A cable reel slides by hand onto a driven shaft. This hub takes the torque at the gearbox end. Datum: the plane of the reel's spokes on the shaft's axis; z runs into the reel.

- Shaft: 39.92 mm up to z = 45, with a 48 mm collar whose face is at z = −35 and whose root radius is 1.5 mm.
- Key: 12 mm wide, from z = −30 to 40, its top 23 mm from the axis.
- For locking, the shaft has an 11 mm hole at z = −22, a quarter turn from the key, with a flat floor 14.5 mm from the axis.
- Eight 18 mm spokes end 35 mm from the axis at z = 0.
- A tube, 70 mm outside and 60 mm inside, runs on from z = 40 to the second hub, which must be in line.
- Torque 285 N m at peak; about 2 kN across the axis.
- Nothing may stand out from the hub. 200 a year.

Spokes and tube both call for a 70 mm outside diameter, so the hub is turned from S235 bar, which welds easily. It reaches from the collar at z = −35 to z = 40. A 59.5 mm spigot, 5 mm long, then centres the tube, and a 3 mm bevel beside it takes the weld.

The 40 mm bore leaves 0.08 mm for sliding by hand. Welding would spoil that, so the bore is finished afterwards, in line with the second hub. Its 1.5 mm bevels clear the collar's root and lead the shaft in.

The broached keyway is 12.04 mm wide and leaves 0.3 mm above the key. At peak the key presses with 285 / 0.02 = 14.3 kN on 58 x 3 mm, or 82 MPa.

A radial M12 thread at z = −22 takes a 20 mm dog-point screw. Tight on the hole's floor, it ends 34.5 mm from the axis, 0.5 mm inside the hub.

The part in OpenSCAD (millimetres):

```openscad
// Drum hub. It stops on the shaft's collar, and drives the reel.

$fn = 96;

// both hubs are tapped before welding, and bored in line after it
HUB_D = 70;
HUB_OUT = 35;
HUB_BEVEL = 1;
BORE_BEVEL = 1.5;
DRUM_HUB_BORE = 40;
DRUM_HUB_IN = 45;
// the tube between the hubs keeps the shaft's bending out of the spokes
HUB_TUBE_WALL = 5;
HUB_SPIGOT_L = 5;
WELD_BEVEL = 3;
HUB_SPIGOT_D = HUB_D - 2 * HUB_TUBE_WALL - 0.5;
KEY_W = 12;
KEYWAY = 3.3;
KEYWAY_PLAY = 0.04;
HUB_SCREW_D = 12;
HUB_SCREW_AT = 22;
eps = 0.01;

// Keyed bore of that size, its keyway toward -x.
module keyed_bore(size) {
    key_w = KEY_W + KEYWAY_PLAY;
    circle(d = size);
    translate([-size / 2 - KEYWAY, -key_w / 2])
        square([size / 2 + KEYWAY, key_w]);
}

// Cutter for the bevel of a bore that opens at z = 0 and runs up.
module bore_bevel(bore, bevel) {
    translate([0, 0, -eps])
        cylinder(h = bevel + 2 * eps, r1 = bore / 2 + bevel + eps, r2 = bore / 2 - eps);
}

// The spokes meet it at z = 0; its inner end has a spigot and a welding bevel for the hub tube.
module hub_body(inner_end) {
    r = HUB_D / 2;
    spigot_r = HUB_SPIGOT_D / 2;
    shoulder = inner_end - HUB_SPIGOT_L;
    rotate_extrude()
        polygon([
            [0, -HUB_OUT],
            [r - HUB_BEVEL, -HUB_OUT],
            [r, -HUB_OUT + HUB_BEVEL],
            [r, shoulder - WELD_BEVEL],
            [r - WELD_BEVEL, shoulder],
            [spigot_r, shoulder],
            [spigot_r, inner_end - HUB_BEVEL],
            [spigot_r - HUB_BEVEL, inner_end],
            [0, inner_end]
        ]);
}

module reel_hub(bore, inner_end, lead_in) {
    difference() {
        hub_body(inner_end);
        translate([0, 0, -HUB_OUT - 1])
            linear_extrude(HUB_OUT + inner_end + 2)
                keyed_bore(bore);
        translate([0, 0, -HUB_OUT])
            bore_bevel(bore, BORE_BEVEL);
        translate([0, 0, inner_end])
            mirror([0, 0, 1])
                bore_bevel(bore, lead_in);
        translate([0, 0, -HUB_SCREW_AT])  // M12
            rotate([-90, 0, 0])
                cylinder(h = HUB_D, d = HUB_SCREW_D);
    }
}

reel_hub(DRUM_HUB_BORE, DRUM_HUB_IN, BORE_BEVEL);
```
